In a pump motor the front ball bearing has to stay in its seat when the shaft is pushed backward. This part holds it there. The datum is the end face of the hub round the bearing.
- Hub: 72 mm across, with three M4 threads 120 degrees apart on a 59 mm circle.
- Bearing: 47 mm outside, its rear face level with the datum. Only the outer ring may be touched; the inner ring is 28.6 mm across and turns.
- Shaft: 25 mm across for 38 mm behind the datum, then a 46 mm rotor core. Bearing, hub and core are already on the shaft when this part is fitted.
- Load: water at 24 bar proof on the 14 mm pump shaft, 2.4 x π/4 x 14² = 370 N backward.
- Room: the motor's coils start 24 mm behind the datum.
- Dry, inside the closed motor. We need 20,000 a year.

A closed ring that covers the bearing's edge could not get past the 46 mm rotor core. So the retainer is a ring with a 26 mm gap in one side: it slips sideways over the 25 mm shaft.

It is stamped in one hit from 2 mm DC01 sheet. The load is only 370 N, some 125 N for each of the three screws, so mild steel will do.

The 40 mm bore overlaps the outer ring by 3.5 mm and stays 5.7 mm clear of the turning inner ring. The outside matches the 72 mm hub, which leaves 4.2 mm of metal beyond the 4.5 mm screw holes. The gap lies midway between two screws, so each free end has a screw 12.5 mm from its edge. Its corners are rounded 2 mm.

CAD program (FreeCAD, mm):

```python
"""Bearing retainer."""

import FreeCAD as App
import Part
from FreeCAD import Vector

RETAINER_D, RETAINER_BORE, RETAINER_GAP, RETAINER_T, RETAINER_R = 72, 40, 26, 2, 29.5

Z = Vector(0, 0, 1)

ring = Part.makeCylinder(RETAINER_D / 2, RETAINER_T)
ring = ring.cut(Part.makeCylinder(RETAINER_BORE / 2, RETAINER_T))
# Turn the cylinder seams to -x, where the gap removes them
ring = ring.rotated(Vector(0, 0, 0), Z, 180)

gap = Part.makeBox(RETAINER_D, RETAINER_GAP, RETAINER_T + 2,
                   Vector(-RETAINER_D, -RETAINER_GAP / 2, -1))
plan = ring.cut(gap)

corners = [e for e in plan.Edges
           if e.BoundBox.ZLength > RETAINER_T / 2 and e.CenterOfMass.x < 0]
plan = plan.makeFillet(2, corners)

hole = Part.makeCylinder(2.25, RETAINER_T + 2, Vector(RETAINER_R, 0, -1))
holes = [hole.rotated(Vector(0, 0, 0), Z, angle) for angle in (0, 120, 240)]

result = plan.cut(holes)
Part.show(result)
```
